Cover the angle sensor on the back of a hip motor, and give the motor's wires a fixed point before they cross to the wearer's back. This is for a walking exoskeleton; 40 a year.

Datum: the motor's flat rear face, 62 mm across, outward positive. The sensor board covers x = ±22, y = -17 to 9, and stands 4.4 mm high with its plug. Four M3 cap heads, 5.5 mm across and 3 high, sit at 28 mm radius, at 45°, and must stay within reach of a key. There are M3 threads at (±10, 19).

The sensor's wires leave toward -y, which is up when the suit is worn. The motor's own leads come out of the housing's side at -y, 10.5 mm below the face. Both bundles must be tied about 43 mm from the axis, apart from each other. A post swings past as the hip rolls, so nothing may stand more than 10 mm above the face. Expect rain and a warm housing.

Height is the tight point. The cap is 8 mm high with a 1.5 mm roof, which leaves 6.5 inside and 2.1 over the plug. Its outside follows the motor's 62 mm, with a rounded shoulder of 2.5 mm.

The four tie heads stand almost at the rim, so each gets an open 7 mm well through the cap. The motor's screws can then be reached with the cap on. Two M3 screws hold it, sunk in bosses over 3 mm feet.

At -y a tongue, 18 mm wide and 6 thick, reaches out 48 mm from the axis, below the level of the face. Notches in both its edges at 43 mm hold a cable tie. The motor leads lie on its inner face and the sensor's wires on the outer one, so the two bundles stay apart. A way 9 mm wide and 5.5 high lets the sensor's wires out. It opens upward over the sensor board, so left open it would let the rain in, and a closed rim below would hold the water there. At assembly the way is therefore filled with neutral-cure silicone, round and between the wires and through any braid over them, which would draw water past it. The silicone has to be cut away before the cap comes off. What still creeps in under the rim runs out through a drain at +y, 4 mm wide and 2 high from the face, 20 mm below the board. Nylon powder printing makes cap and tongue in one piece without a mould.

The model, in build123d:

```python
"""Motor cap. Covers the encoder board only. It is low, to pass the upper belt post at full hip roll."""

import math
from build123d import *

CLEAR = {3: 3.4, 4: 4.5, 5: 5.5, 6: 6.6}
WALL = 1.5


def polar(r, angle, about=(0, 0)):
    return about[0] + r * math.cos(math.radians(angle)), about[1] + r * math.sin(math.radians(angle))


def both(*points):
    """Each point and its twin across x = 0."""
    return [(s * x, y) for x, y in points for s in (1, -1)]


GEAR_D = 62
TIE_SCREWS = [polar(28, a) for a in range(45, 360, 90)]
MOTOR_CAP_H = 8
MOTOR_CAP_WAY = 5.5
MOTOR_CAP_SCREWS = both((10, 19))
LEAD_POST = (43, 6)


def facing(origin, normal):
    return Plane(origin, z_dir=normal)


def below(points, z=0):
    return [facing((x, y, z), (0, 0, -1)) for x, y in points]


UP, DOWN = (Align.CENTER, Align.CENTER, Align.MIN), (Align.CENTER, Align.CENTER, Align.MAX)


def drill(mouths, d, depth):
    with Locations(*mouths):
        Cylinder(d / 2, depth, align=DOWN, mode=Mode.SUBTRACT)


def panel(x0, x1, y0, y1, r=0, mode=Mode.ADD):
    with Locations(((x0 + x1) / 2, (y0 + y1) / 2)):
        if r:
            RectangleRounded(abs(x1 - x0), abs(y1 - y0), r, mode=mode)
        else:
            Rectangle(abs(x1 - x0), abs(y1 - y0), mode=mode)


def discs(points, r, mode=Mode.ADD):
    with Locations(*points):
        Circle(r, mode=mode)


def screw_wells(skin, points, floor, m=3):
    """Bosses from a cover's skin down to the face it is screwed to, each with a well for the head over a 3 thick foot."""
    for x, y in points:
        add(skin & Solid.make_cylinder(m + 2, 150, Plane((x, y, floor))))
    drill(below(points, floor), CLEAR[m], 3)
    drill(below(points, floor + 3), 2 * m + 0.6, 150)


def dome(r, high, edge, inset=0):
    """A round cap's body with a rounded shoulder."""
    solid = Solid.make_cylinder(r - inset, high - inset)
    return solid.fillet(edge - inset, [solid.edges().sort_by(Axis.Z)[-1]])


size = (GEAR_D / 2, MOTOR_CAP_H, 2.5)
with BuildPart() as cap:
    add(dome(*size))
    with BuildSketch():
        Circle(GEAR_D / 2 - WALL)
        discs(TIE_SCREWS, 5, Mode.SUBTRACT)
    extrude(amount=MOTOR_CAP_H - WALL, mode=Mode.SUBTRACT)
    drill(below(TIE_SCREWS), 7, MOTOR_CAP_H)
    screw_wells(dome(*size, WALL / 2), MOTOR_CAP_SCREWS, 0)
    with BuildSketch():  # the motor's and the encoder's wires are tied to the two faces of this post
        panel(-9, 9, -LEAD_POST[0] - 5, -GEAR_D / 2 - 0.5, 2)
        discs(both((9, -LEAD_POST[0])), 2.5, Mode.SUBTRACT)
    extrude(amount=-LEAD_POST[1])
    with Locations((0, -GEAR_D / 2 - 2)):
        Box(18, 8, MOTOR_CAP_WAY, align=UP)
    with Locations((0, -GEAR_D / 2 - 1)):  # way out for the encoder's wires, filled with silicone at assembly
        Box(9, 10, MOTOR_CAP_WAY, align=UP, mode=Mode.SUBTRACT)
    with Locations((0, GEAR_D / 2)):  # drain, at the bottom when worn
        Box(4, 4, 2, align=UP, mode=Mode.SUBTRACT)

result = cap.part
```
